- Closes the top of a 2U rack server from its front edge back to y 121. Another server may sit 2 mm above.
- Datum (mm): x from centre, y back from the rack face, z up from the server's underside. Top face at z 86.8.
- Side neighbours lie against x ±216, with 3 mm rivets at y 20, 52 and 115, z 78. Lower walls on the same line reach z 71.
- Rivets through the top (x, y): screen −191, −174, −138, −102 at 9 and −191 at 42; dividers −57 and 73 at 90.
- Ear brackets bend outward at x ±216, y −1 to 0. The front edge covers the ears: x ±239, y −22. Below it, ears and brackets reach z 83.1.
- A shielding strip is spot-welded below at y 109. It spans y 105.8 to 128.2, its upper face 1 mm under the sheet.
- Load: a hand's push. Edges are handled.
- 100,000 a year.

With only a hand's push to carry, 1 mm galvanised steel does, stamped as a shallow channel. The side flanges reach down to z 71.3. That gives the rivets at z 78 sheet all round and leaves 0.3 mm above the lower walls.

The rear edge is the limp one, since nothing is riveted along it. A rib at y 114.5 stiffens it, 408 mm long and struck in three lengths. It is 0.8 mm deep because the shielding strip lies 1 mm below the sheet.

At the front the panel narrows to ±214 for 2 mm, so that its own side bends end free, and widens to ±239 over the ears. The edge is folded under as an open hem, 3.6 mm high, so hands meet a round bend. Other cut edges are coined 0.2 mm.

All rivets through the top are countersunk, as the next server leaves only 2 mm.

The model, in FreeCAD:

```python
"""Top panel."""

import math

import FreeCAD as App
import Part
from FreeCAD import Vector

T, BEND_R, HEM_R = 1, 1, 0.8  # chassis sheet, its inside radii
COIN = 0.2
HEM = 2 * (T + HEM_R)
HEIGHT = 86.8
TUB_X = 217
SHELL_X, INNER_X, CEILING = TUB_X - T, TUB_X - 2 * T, HEIGHT - T
STRIP_Y = 121
SHELL_TOP = 71
RIVET_HOLE = 3.1
RIVET_HEAD = 5.4
EAR_Y = -22
CHEEK_X = 239.2
CAGE_X = -140.5
DIMPLE_X = INNER_X + CAGE_X
DIVIDER_X, DIVIDER_RIVET, DIVIDER_RIVET_Y = (CAGE_X + DIMPLE_X, 64), 9, (30, 90)
TOP_FLANGE_RIVETS = [(52, 78), (115, 78)]
CORE_TOP_RIVET = [(20, 78)]
FRONT_TOP_RIVETS = [(-191, 9), (-174, 9), (-138, 9), (-102, 9), (-191, 42)]
DIVIDER_TOP_RIVETS = [(x + DIVIDER_RIVET, DIVIDER_RIVET_Y[1]) for x in DIVIDER_X]
EPS = 0.01


def block(half_x, y, z):
    """A box between limits, centred in x."""
    return Part.makeBox(2 * half_x, y[1] - y[0], z[1] - z[0], Vector(-half_x, y[0], z[0]))


def round_top(box, radius):
    """Rounds the two top edges of a box that run along y."""
    top = box.BoundBox.ZMax - EPS
    edges = [e for e in box.Edges if e.BoundBox.ZMin > top and e.BoundBox.XLength < EPS]
    return box.makeFillet(radius, edges)


def hem(half_x, edge, z, leg=6):
    """An open hem on a level sheet: edge is its y, z its middle."""
    outer = HEM / 2
    bend, end = edge + outer, edge + leg

    def at(y, z):
        return Vector(-half_x, y, z)

    profile = Part.Wire([
        Part.Arc(at(bend, z + outer), at(edge, z), at(bend, z - outer)).toShape(),
        Part.makePolygon([
            at(bend, z - outer),
            at(end, z - outer),
            at(end, z - HEM_R),
            at(bend, z - HEM_R),
        ]),
        Part.Arc(at(bend, z - HEM_R), at(edge + T, z), at(bend, z + HEM_R)).toShape(),
        Part.makePolygon([
            at(bend, z + HEM_R),
            at(end, z + HEM_R),
            at(end, z + outer),
            at(bend, z + outer),
        ]),
    ])
    return Part.Face(profile).extrude(Vector(2 * half_x, 0, 0))


low = SHELL_TOP + 0.3
ear_x = CHEEK_X - 0.2

# sheet bent down at both sides
panel = round_top(block(SHELL_X, (0, STRIP_Y), (low, HEIGHT)), BEND_R + T)
panel = panel.cut(round_top(block(INNER_X, (0, STRIP_Y), (low, CEILING)), BEND_R))

# front strip with its hem
panel = panel.multiFuse([
    block(SHELL_X - T - BEND_R, (-2, 0), (CEILING, HEIGHT)),
    block(ear_x, (EAR_Y + 2, -2), (CEILING, HEIGHT)),
    hem(ear_x, EAR_Y, HEIGHT - HEM / 2),
]).removeSplitter()

# coins the cut edges of the sheet on both faces; round holes stay as pierced
cut_faces = [
    f for f in panel.Faces
    if f.BoundBox.YLength < EPS
    or abs(f.CenterOfMass.x) > ear_x - EPS
    or f.CenterOfMass.z < low + EPS
]
panel = panel.makeChamfer(COIN, [e for f in cut_faces for e in f.Edges if e.Length > 2.5 * T])

# rib in three lengths, flat-topped with walls at 45 degrees
rib_h, rib_length, rib_width, parts = 0.8, 408, 4, 3
rib_y = 114.5
pitch = (rib_length + 2 * (rib_h + T)) / parts
half_width = rib_width / 2 + rib_h
# upper half is upright: it ends inside the sheet when fused, above it when cut
rib = block(
    pitch / 2 - T,
    (rib_y - half_width, rib_y + half_width),
    (CEILING - rib_h, CEILING + rib_h),
)
rib = rib.makeFillet(rib_h + 0.5, [e for e in rib.Edges if e.BoundBox.ZLength > rib_h])
rib = rib.makeChamfer(rib_h, [e for e in rib.Edges if e.BoundBox.ZMax < CEILING - rib_h + EPS])
for x in (-pitch, 0, pitch):
    panel = panel.fuse(rib.translated(Vector(x, 0, 0))).cut(rib.translated(Vector(x, 0, T)))

# rivet holes through both side flanges
panel = panel.cut([
    Part.makeCylinder(RIVET_HOLE / 2, 2 * (SHELL_X + T), Vector(-SHELL_X - T, y, z), Vector(1, 0, 0))
    for y, z in TOP_FLANGE_RIVETS + CORE_TOP_RIVET
])

# countersunk rivet holes in the top
sink = RIVET_HEAD / 2 / math.tan(math.radians(120 / 2))
down = Vector(0, 0, -1)
for x, y in FRONT_TOP_RIVETS + DIVIDER_TOP_RIVETS:
    top = Vector(x, y, HEIGHT)
    panel = panel.cut(Part.makeCylinder(RIVET_HOLE / 2, 3 * T, top, down))
    panel = panel.cut(Part.makeCone(RIVET_HEAD / 2, 0, sink, top, down))

result = panel.removeSplitter()
Part.show(result)
```
